Cable clamps on a robot arm have to stand clear of the castings so that the harness can swing. This part carries one clamp above its boss.

- The cable's centre line must lie 114 mm above the boss. The clamp itself holds it 34 mm above its own foot.
- The clamp's foot is 28 mm long and at least 52 mm wide, with one M8 screw through its middle. That screw also has to hold this part to the boss. The foot is plain PA6, 8 mm thick under the screw's head, which lies in a 15 mm counterbore.
- Bosses have an M8 thread. One is faced and 34 mm across; the other is cast, with a flat only 17 mm across.
- Harness pull: up to 100 N sideways at the cable, reversing with every robot cycle.
- Weight counts, since one of the two rides on the moving forearm.
- 600 a year.

The height follows from the cable line: 114 − 34 = 80 mm. A round distance piece with one through-hole lets a single long screw clamp everything, so the post needs no threads of its own.

I make it from 28 mm bright 6061 bar, drilled and faced. The diameter matches the length of the clamp's foot, and the piece weighs 0.12 kg. The hole is 9 mm, clear of the M8 screw.

The small boss is the critical seat. The pull makes 100 N × 114 mm = 11 N·m there. With 15 kN in the screw, a ring 17 mm outside and 9 mm inside begins to open only at about 40 N·m.

A plain foot can't keep that force. The screw's head bears on 69 mm² of the clamp's PA6, which would see 217 MPa and yields at about 60. That leaves 4 kN at most, and less as the plastic creeps, so the seat opens at 11 N·m or below, under the pull itself. I therefore ask the clamp's designer for a steel sleeve in the foot, 8.4 mm inside, 13 mm outside and 8 mm long, with a collar 14.5 mm across and 1.5 mm thick at its top, under the screw's head. The collar has to be let into the foot, since the head has only 1 mm of room below a 34 mm conduit. So the foot's hole is opened to 13 mm and its counterbore sunk 1.4 mm deeper, which lets the collar nip the plastic by 0.1 mm. The pull tips the clamp about the post's edge with 100 N × 34 mm = 3.4 N·m, so the collar holds it down with 250 N, about 8 MPa on the PA6.

The sleeve stands on the post's flat top. It presses on the post with 217 MPa, below the 276 MPa at which 6061-T6 yields, and with 15 kN the joint stays shut as the load reverses. Until the clamp's foot has this sleeve, the joint fails under the pull, so no post is made before then.

Both ends have 0.5 mm chamfers, and the post is anodised.

The model, in CadQuery:

```python
"""Clamp post."""

import cadquery as cq

CLEAR = {3: 3.4, 4: 4.5, 5: 5.5, 6: 6.6, 8: 9, 10: 11, 12: 13.5, 16: 17.5, 20: 22}
POST = (28, 80)

result = (
    cq.Workplane("XY")
    .circle(POST[0] / 2)
    .circle(CLEAR[8] / 2)
    .extrude(POST[1])
    .edges(cq.selectors.RadiusNthSelector(-1))
    .chamfer(0.5)
)
```
